We have an oil accumulator to carry across an opening in a steel frame on a ship's deck. Design what it sits on.

The opening is 1000 mm long between two flange edges. Measure x from the first edge. The flanges' undersides are level, and the support must lie against them from below, since the accumulator's feet stand at exactly that height. Each flange offers at least 100 mm to overlap.

The accumulator hangs in two band clamps at x = 235 and 675. Each has a foot 44 mm wide with an M12 thread facing down. With its oil, the whole weighs 70 kg; allow double for the ship's motion. It must come off for inspection. Open air and salt. 36 a year.

A flat bar under both flanges is enough, and its upper face lands at the height the clamps need. I cut it from 10 mm S355 plate, 1110 × 120 mm, so it overlaps the flanges by 50 and 60 mm for welding.

Taken as simply supported, 70 kg on the two clamps bends it with 102 N m. At the 14 mm bolt hole the section modulus is 106 × 10² / 6 = 1770 mm³, which gives 58 MPa, or 115 MPa with the load doubled for the ship's motion. The welded ends help further.

The 14 mm holes leave 1 mm of play round each M12 bolt. Bolts go in from below, so the accumulator lifts off upward. Corners are rounded to 20 mm and the edges broken, for hands and paint.

The part in CadQuery (millimetres):

```python
"""Accumulator bearer. The first flange edge is at x = 1200 here, and the flanges lie on the upper face, z = 10."""

import cadquery as cq

EDGE_BREAK = 0.3  # on the cut edges that hands and paint meet
BASE_PLATE_T = 10
RESERVE_AT = (1655, 280)
RESERVE_BANDS = (-220, 220)
BEARER_R, BEARER_W = (1150, 2260), 120


def break_edges(piece):
    """Breaks the cut edges on the lowest and the highest face of the piece being built."""
    return piece.faces("<Z or >Z").edges().chamfer(EDGE_BREAK)


bearer = (
    cq.Workplane("XY", origin=(sum(BEARER_R) / 2, 0, 0))
    .box(BEARER_R[1] - BEARER_R[0], BEARER_W, BASE_PLATE_T, centered=(True, True, False))
    .edges("|Z")
    .fillet(20)
    .faces(">Z")
    .workplane(origin=(0, 0, BASE_PLATE_T))
    .pushPoints([(RESERVE_AT[0] + x, 0) for x in RESERVE_BANDS])
    .hole(2 * 7)
)
bearer = break_edges(bearer)

result = bearer
```
